- Two of these hold a 9.8 kg battery down in a robot's hull.
- Battery: 300 wide, 170 long, 150 high. Datum: the tray's top face under the battery's middle.
- M5 threads under the tray at x ±165, y ±60, one pair for each.
- On top of the battery, carrying handles reach y ±48 and sockets stand between them; both must stay free.
- A foam pad, 6 mm thick, goes between this part and the battery and should be squeezed to about 4.2.
- 3 g upward on rebound: 144 N for each.
- Dry bay. The battery is lifted out for service.
- 200 a year.

The battery must come out with four screws, so each strap is a single hoop over it. A strip of 5052 aluminium, 3 mm thick, gets four bends: foot, leg, top, leg, foot. This alloy bends without cracking and needs no coating in a dry bay.

The strip is 20 mm wide. At y 60 it covers 50 to 70, so it passes the handles by 2 mm and stays on the battery's top. The legs leave 1 mm on each side of the case. The top's underside is 154.2 mm up, which squeezes the pad to 4.2 mm when the feet are screwed flat, so the fitter has nothing to adjust.

If 144 N spread over a 302 mm span with free ends, the top would see 144 × 302 / 8 on 30 mm³, or 181 MPa, close to yield. The bent corners hold the ends, so the true figure is lower. The 6 mm holes give the M5 screws half a millimetre each way.

The part in FreeCAD (millimetres):

```python
"""Battery strap. Origin on the tray's top face under the strap's own middle, which lies at y 60 or -60 from the brief's datum."""

import math

import FreeCAD as App
import Part
from FreeCAD import Vector

SIDES = (1, -1)
WALL_T = 3
MEMBER_HOLE_X = 165
GASKET_FITTED = 4.2
BATTERY = (300, 170, 150)
STRAP_W, STRAP_END = 20, MEMBER_HOLE_X + 8


def outline(corners, y):
    """A closed outline through corners (x, z) or (x, z, radius), at y."""
    points = [Vector(c[0], y, c[1]) for c in corners]
    arcs, ends = [], []
    for i, (c, p) in enumerate(zip(corners, points)):
        if len(c) == 2:
            arcs.append(None)
            ends.append((p, p))
            continue
        radius = c[2]
        back = (points[i - 1] - p).normalize()
        ahead = (points[(i + 1) % len(points)] - p).normalize()
        half = back.getAngle(ahead) / 2
        inward = (back + ahead).normalize()
        start = p + back * (radius / math.tan(half))
        end = p + ahead * (radius / math.tan(half))
        middle = p + inward * (radius / math.sin(half) - radius)
        arcs.append(Part.Arc(start, middle, end).toShape())
        ends.append((start, end))
    edges = []
    for i, arc in enumerate(arcs):
        if arc:
            edges.append(arc)
        edges.append(Part.LineSegment(ends[i][1], ends[(i + 1) % len(ends)][0]).toShape())
    return Part.Wire(edges)


t = WALL_T
x, top = BATTERY[0] / 2 + 1 + t, BATTERY[2] + GASKET_FITTED + t

# The section of sheet t thick; inner radius t
section = outline([
    (STRAP_END, t), (x, t, t), (x, top, 2 * t),
    (-x, top, 2 * t), (-x, t, t), (-STRAP_END, t),
    (-STRAP_END, 0), (-x + t, 0, 2 * t), (-x + t, top - t, t),
    (x - t, top - t, t), (x - t, 0, 2 * t), (STRAP_END, 0),
], -STRAP_W / 2)
strap = Part.Face(section).extrude(Vector(0, STRAP_W, 0))
for s in SIDES:
    strap = strap.cut(Part.makeCylinder(3, t + 2, Vector(s * MEMBER_HOLE_X, 0, -1)))

result = strap
Part.show(result)
```
